Sealable cover over two meter terminals; 100,000 a year. Datum: centre of the case's flat deck, 57.2 x 32 mm.

- Terminals: 21 mm either side. Screw heads rise to 10.1 mm over the thickest wire.
- Wires: up to 4 mm², or lugs, leaving to the front and to each end.
- Barrier on the deck: 28.6 x 28 mm, 3 mm high, in the centre.
- Fixing screw: M3, central, finger-tight, with a head 5.8 mm across and 6 mm high that seats 6 mm above the deck. Its neck is 2.7 mm and its thread starts 4.2 mm below the seat. It rises 3 mm to leave its nut and must then stay with the cover.
- Seal: a wire of up to 1 mm ties the screw's head to the cover.
- Connections must be visible with the seal intact. UL 94 V-0.

Inspectors look through the closed cover, so it is clear PC V0 from a polished tool, with 1.4 mm walls. Two hoods 12 mm high leave 10.6 mm inside, 0.5 mm over the highest screw head. Between them a bridge drops to 6 mm, so the fixing screw's head ends level with the hoods. A short boss under the bridge reaches the barrier and backs it when the screw is tightened.

Wires leave through arches 9.5 mm high, 10 mm wide in front and 8.4 mm at the ends. They open to the rim, so the cover drops over wires already connected.

Three nibs narrow the screw hole to 2.8 mm. The 2.7 mm neck slides through, while the 3 mm thread has to be screwed past, which keeps the screw captive.

The sealing eye needs no slide. A 2.4 mm pin drawn with the tool passes up through a fence only 1.4 mm thick, and so opens a hole from front to back.

The model, in build123d:

```python
"""Cover."""

from math import radians, tan
from build123d import *

HEIGHT = 80
TOP = HEIGHT / 2
DRAFT = 0.5
DECK_LEVEL = TOP + 4
BARRIER_LEVEL = DECK_LEVEL + 3
CLEAR_D = 3.4
TERMINAL_X = 21
COVER_W, COVER_D, COVER_H, COVER_T, COVER_R, COVER_DRAFT = 56.8, 31.4, 12, 1.4, 1.2, 0.6
BRIDGE_W, BRIDGE_H, HOOD_SLOPE = 20, 6, 13
FENCE_Y, FENCE_T, FENCE_H = 11, 1.4, 10
BOSS_D = 7
ARCH_H, FRONT_ARCH_W, END_ARCH_W, SHUT_OFF = 9.5, 10, 8.4, 3
EYE_X, EYE_D, EYE_H = -5, 2.4, 3.4  # for the sealing wire
KEEPER_D, NIB_R, NIB_H = 2.8, 0.4, 0.8  # three nibs in the cover's hole: the thread is screwed past them and is then captive
STANDING = (Align.CENTER, Align.CENTER, Align.MIN)
HANGING = (Align.CENTER, Align.CENTER, Align.MAX)
SIDES = (-1, 1)


def lean(length, angle=DRAFT):
    return length * tan(radians(angle))


def downward(x, y, z):
    return Location((x, y, z), (180, 0, 0))


def drafted(w, h, r, length, angle=DRAFT):
    """A block with round corners that narrows as it rises."""
    with BuildPart() as block:
        with BuildSketch():
            RectangleRounded(w, h, r)
        extrude(amount=length)
        draft(block.faces().sort_by(Axis.Z)[1:-1], Plane.XY, angle)
    return block.part


def cover_form(inset):
    """Two hoods with a low bridge between them: the outside, or with an inset the hollow."""
    with BuildPart() as form:
        add(drafted(COVER_W - 2 * inset, COVER_D - 2 * inset, COVER_R - inset / 3, COVER_H - inset, COVER_DRAFT))
        with BuildSketch(Plane.XZ) as trough:
            low = BRIDGE_W / 2 + lean(inset, 45 - HOOD_SLOPE / 2)
            high, floor = low + lean(COVER_H, HOOD_SLOPE), BRIDGE_H - inset
            Polygon((-low, floor), (low, floor), (high, floor + COVER_H), (-high, floor + COVER_H), align=None)
            fillet(trough.vertices().group_by(Axis.Y)[0], COVER_R / 2 + inset)
        extrude(amount=COVER_D, both=True, mode=Mode.SUBTRACT)
        fillet(form.edges().group_by(Axis.Z)[-1], (COVER_R - inset / 3) / 2)
    return form.part


def wire_ports(reach=COVER_T):
    """Arches open to the rim, one in front of each terminal and one in each end."""
    front = [(Plane.XZ.offset(COVER_D / 2 - 2 * COVER_T), side * TERMINAL_X, FRONT_ARCH_W) for side in SIDES]
    ends = [(Plane(origin=(side * (COVER_W / 2 - 2 * COVER_T), 0, 0), x_dir=(0, side, 0), z_dir=(side, 0, 0)), 0, END_ARCH_W) for side in SIDES]
    with BuildPart() as ports:
        for plane, x, w in front + ends:
            with BuildSketch(plane), Locations((x, 0)):
                spring = ARCH_H - w / 2
                foot = w / 2 + lean(spring, SHUT_OFF)
                Polygon((-foot, 0), (foot, 0), (w / 2, spring), (-w / 2, spring), align=None)
                with Locations((0, spring)):
                    Circle(w / 2)
            extrude(amount=2 * COVER_T + reach)
    return ports.part


def cover_outside():
    with BuildPart() as body:
        add(cover_form(0))
        with BuildSketch(Plane.YZ), Locations(*[(side * FENCE_Y, (BRIDGE_H + FENCE_H) / 2) for side in SIDES]):
            Trapezoid(FENCE_T, FENCE_H - BRIDGE_H, 90 - SHUT_OFF)
        extrude(amount=BRIDGE_W / 2 + COVER_T, both=True)
    return body.part


with BuildPart() as cover:
    add(cover_outside())
    add(cover_form(COVER_T), mode=Mode.SUBTRACT)
    add(wire_ports(), mode=Mode.SUBTRACT)
    drop = BRIDGE_H - COVER_T - (BARRIER_LEVEL - DECK_LEVEL)
    with Locations(downward(0, 0, BRIDGE_H - COVER_T)):
        Cone(BOSS_D / 2, BOSS_D / 2 - lean(drop, SHUT_OFF), drop, align=STANDING)
    Hole(CLEAR_D / 2)
    with Locations((0, 0, BRIDGE_H)), PolarLocations(KEEPER_D / 2 + NIB_R, 3, 90):
        Cylinder(NIB_R, NIB_H, align=HANGING)
    with Locations((EYE_X, FENCE_Y, BRIDGE_H - COVER_T)):
        Cone(EYE_D / 2, EYE_D / 2 - lean(EYE_H), EYE_H, align=STANDING, mode=Mode.SUBTRACT)  # opens an eye in the rear fence

result = cover.part
```
